- Supports the left edge of a pull-out wire shelf in a laboratory refrigerator. Users move it to other heights without tools.
- Datum: the front face of two slotted uprights on the left wall.
- Slots: 4 mm wide and 18 mm high in 1 mm sheet, 789 mm apart from front to rear. The wall is 8 mm behind the datum.
- Shelf: a frame of 8 mm round wire, 788 mm deep. Its side runs 3.5 mm from the datum. Pushed home, its rear edge is 0.5 mm in front of the rear slot's centre line, and it must stop there.
- A stiffening wire under the shelf ends 24.5 mm from the datum and must pass.
- A shelf drawn out by 400 mm must not tip.
- Load: 590 N spread over the shelf, half of it here: 295 N.
- Cold, damp air; wiped with 70% ethanol.
- 6,000 a year.

The shelf needs a ledge below it and a stop above it, which makes a channel. I cut and fold it from 1.5 mm stainless 304, 24 mm high.

- **Ledge:** reaches 21.5 mm from the uprights. It lies under the whole frame wire and passes the stiffening wire by 3 mm.
- **Top flange:** 14 mm wide, so it covers the frame wire, with 13 mm of play. Drawn out 400 mm, the shelf tilts by about 13 / 386, or 2 degrees, and is then held.
- **Bending:** with the shelf pushed home, 295 x 789 / 8 = 29,100 N mm on about 570 mm³ is 51 MPa.
- **Rear tab:** the ledge's end is turned up 10 mm and stops the shelf.
- **Hooks:** the wall's two ends are bent back through the slots. Each hook is 23.5 mm high behind an 18 mm slot. Its tip is tilted in first, then a 1.5 mm heel drops behind the slot's lower edge. No tool is needed.

Nothing stops the shelf at the front. The hooks are to be tested with a drawn, loaded shelf.

CAD program (build123d, mm):

```python
"""Left slide."""

from math import radians, tan
from build123d import *

UPRIGHT_D = 8
SLIDE_H, SLIDE_W, SLIDE_T = 24, 21.5, 1.5
HOOK_Z, HOOK_NECK, HOOK_TIP, HOOK_HEEL = 9, 12, 22, 1.5
SHELF_D = 788
SLIDE_L = SHELF_D + 2 * SLIDE_T
SIDES = (-1, 1)


def strip(points, t, radii=None):
    """Section of bent sheet. The metal lies left of the path; inside radii are one thickness unless given."""
    ways = [(Vector(b) - Vector(a)).normalized() for a, b in zip(points, points[1:])]
    stations = [(Vector(points[0]), ways[0])]
    for corner, a, b, r in zip(points[1:], ways, ways[1:], radii or [t] * len(ways)):
        setback = (r + t * (a.cross(b).Z > 0)) * tan(radians(a.get_angle(b) / 2))
        stations += [(Vector(corner) - a * setback, a), (Vector(corner) + b * setback, b)]
    stations.append((Vector(points[-1]), ways[-1]))
    near, far = [[at + Vector(-way.Y, way.X) * depth for at, way in stations] for depth in (0, t)]
    with BuildSketch() as section:
        with BuildLine():
            for k, way in enumerate(ways):
                for side in (near, far):
                    Line(side[2 * k:2 * k + 2])
                    if k:
                        TangentArc(side[2 * k], side[2 * k - 1], tangent=-way)
            Line(near[0], far[0])
            Line(near[-1], far[-1])
        make_face()
    return section.sketch


rear = -1

t, end, reach = SLIDE_T, SLIDE_L / 2, UPRIGHT_D - 1
with BuildPart() as part:
    with BuildSketch(Plane.XZ):
        add(strip([(-SLIDE_W, 0), (0, 0), (0, SLIDE_H), (-14, SLIDE_H)], t))
    extrude(amount=SHELF_D / 2 - t, both=True)
    with BuildSketch(Plane.XY.offset(HOOK_Z)):
        add(strip([(reach, end), (-t, end), (-t, -end), (reach, -end)], t))
    extrude(amount=HOOK_NECK)
    with BuildSketch(*[Plane.XZ.offset(side * (end - t / 2)) for side in SIDES]), Locations((0, HOOK_Z)):
        Polygon((t, 0), (3 * t, 0), (3 * t, -HOOK_HEEL), (reach, -HOOK_HEEL), (reach, HOOK_NECK), (4, HOOK_TIP), (t, HOOK_TIP), align=None)
    extrude(amount=t / 2, both=True)
    with BuildSketch(Plane.YZ.offset(-SLIDE_W)):
        add(strip([(0, 0), (rear * (SHELF_D / 2 + t), 0), (rear * (SHELF_D / 2 + t), 10)][::rear], t))
    extrude(amount=SLIDE_W - 4)

result = part.part
```
